- Carries one wheel of a 160 kg loaded rover and takes the gearbox's torque to its hub.
- Datum: the hull's outer face; z runs outward along the axis.
- Gearbox shaft: 20 mm diameter, ending at z 36, with a 6 × 6 × 25 mm key from z 8 to 33.
- Two ball bearings, 30 mm bore and 9 mm wide, at z 4–13 and 43–52. The axle must be held endways by them.
- Seal: lip on 35 mm diameter, z 54–61. The fixed housing ends at z 62.
- Wheel hub: has a 50 mm recess from z 75 to its floor at z 79.5, and takes five M6 screws on a 34 mm circle.
- Loads: 60 N m peak torque. At the tyre's contact, z 89.5 and 182.5 mm below the axis, 785 N upward and 550 N sideways.
- Mud and water outside the seal. Four per rover, 600 a year.

The side force bends the axle most. At the outer bearing, 550 N × 182.5 mm + 785 N × 42 mm = 133 N m. A 30 mm tube with a 20 mm bore and a keyway then sees about 70 MPa, which suits plain C45 steel, turned and, except on the seal's band, zinc plated.

The bore runs right through, so the 6 mm keyway can be broached in one pass. At 60 N m the key presses on its side with about 126 MPa.

A 35 mm shoulder at z 52 stops the outer bearing and is also the seal's running surface. Only turned and zinc plated, it wouldn't be fit for that: mud under the lip soon scores the soft zinc, and turning marks can pump water past it. So the band from z 53 to 62 is induction hardened to at least 55 HRC, which C45 reaches, then plunge ground to Ra 0.2–0.8 µm and masked from the zinc. Its bare steel is greased before it goes into the seal, against rust and a dry start. A circlip groove at z 2.4–4 holds the inner bearing, so the axle can't move either way.

The 50 mm flange starts at z 64, 2 mm clear of the housing, and enters the hub's recess to centre it. Its five M6 threads are 9.5 mm deep, and the keyway passes midway between two of them. Left dry, the flange's face would let water creep in against the hub, run through the bore and get behind the seal. So the face is coated with liquid sealant before the hub is screwed on, right in to the bore and the keyway, since water can also come down the hub's screw holes. The coat must be renewed whenever the hub has been off.

The model, in build123d:

```python
"""Axle."""

import functools
import math
from collections import namedtuple
from build123d import *

TRACK = 695
HULL_X = 258
SHAFT_R = 10
KEY_W = 6
KEYWAY_R = 12.8
WHEEL_BEARING = (15, 23.5, 9)
WHEEL_BEARING_Z = (4, 43)
SEAL_R = 17.5  # from z 53 to 62 induction hardened to at least 55 HRC, plunge ground to Ra 0.2-0.8 and masked from the zinc
WHEEL_MID = TRACK / 2 - HULL_X
RIM_T = 2
HUB_Z = (WHEEL_MID - RIM_T - 12.5, WHEEL_MID - RIM_T, WHEEL_MID + 2.5)
HUB_PCD = 34
AXLE_FLANGE = (25, 64, HUB_Z[0] + 4.5)  # its outer face is coated with liquid sealant when the hub is fitted
PITCH = {2: 0.4, 2.5: 0.45, 3: 0.5, 4: 0.7, 5: 0.8, 6: 1, 8: 1.25}
DOWN = (0, 0, -1)
Hole = namedtuple("Hole", "at way d depth tap tap_depth sink ream", defaults=(0, 0, 0, 0))


def tapped(at, way, m, depth):
    return Hole(at, way, m - PITCH[m], depth + 2 * PITCH[m], m, depth)


def polar(r, angle):
    return r * math.cos(math.radians(angle)), r * math.sin(math.radians(angle))


def circle_of(pcd, count, z, start=0):
    return [(*polar(pcd / 2, start + 360 * k / count), z) for k in range(count)]


def outline(points, plane=Plane.XY, radii=None):
    """A sketch of straight sides; radii rounds corners by their numbers."""
    with BuildSketch(plane) as sketch:
        Polygon(*points, align=None)
        for k, r in (radii or {}).items():
            fillet(sketch.vertices().sort_by_distance((*points[k], 0))[0], r)
    return sketch.sketch


def block(x, y, z, mode=Mode.ADD):
    with Locations((min(x), min(y), min(z))):
        Box(abs(x[1] - x[0]), abs(y[1] - y[0]), abs(z[1] - z[0]), align=Align.MIN, mode=mode)


def turned(points, radii=None, mode=Mode.ADD):
    revolve(outline(points, Plane.XZ, radii), Axis.Z, mode=mode)


def stepped(*steps):
    """One side of a turned profile from (radius, z0, z1) steps."""
    return [p for r, z0, z1 in steps for p in ((r, z0), (r, z1))]


def eased(points, corners, c=0.3):
    """The profile with a lead-in chamfer at the corners given."""
    out = []
    for k, p in enumerate(points):
        near = (points[k - 1], points[(k + 1) % len(points)])
        out += [tuple(a + (b - a) * c / math.dist(p, q) for a, b in zip(p, q)) for q in near] if k in corners else [p]
    return out


@functools.cache
def hole_shape(d, depth, tap, tap_depth, sink, ream):
    r = (ream or d) / 2
    side = [(sink / 2, 0), (r, sink / 2 - r)] if sink else [(tap / 2, 0), (tap / 2, tap_depth), (r, tap_depth)] if tap else [(r, 0)]
    with BuildPart(mode=Mode.PRIVATE) as bit:
        turned([(0, 0), *side, (r, depth), (0, depth + 0.6 * r)])
    return bit.part


def drill(holes):
    if holes:
        add([Plane(h.at, z_dir=h.way).location * hole_shape(*h[2:]) for h in holes], mode=Mode.SUBTRACT)


AXLE_HOLES = [tapped(p, DOWN, 6, 9.5) for p in circle_of(HUB_PCD, 5, AXLE_FLANGE[2], 36)]
CIRCLIP_GROOVE = (14.3, WHEEL_BEARING_Z[0] - 1.6, WHEEL_BEARING_Z[0])  # DIN 471


def axle_profile():
    r, shoulder = WHEEL_BEARING[0] + 0.005, WHEEL_BEARING_Z[1] + WHEEL_BEARING[2]
    outside = stepped((r, 0.3, CIRCLIP_GROOVE[1]), CIRCLIP_GROOVE, (r, CIRCLIP_GROOVE[2], shoulder), (SEAL_R, shoulder, AXLE_FLANGE[1]), (AXLE_FLANGE[0] - 0.02, *AXLE_FLANGE[1:]))
    return eased(outside + stepped((SHAFT_R + 0.02, AXLE_FLANGE[2], 0.3)), (0, 6, 9, 11), 0.6)


with BuildPart() as part:
    turned(axle_profile())
    block((0, KEYWAY_R), (-KEY_W / 2, KEY_W / 2), (0, AXLE_FLANGE[2]), Mode.SUBTRACT)
    drill(AXLE_HOLES)

result = part.part
```
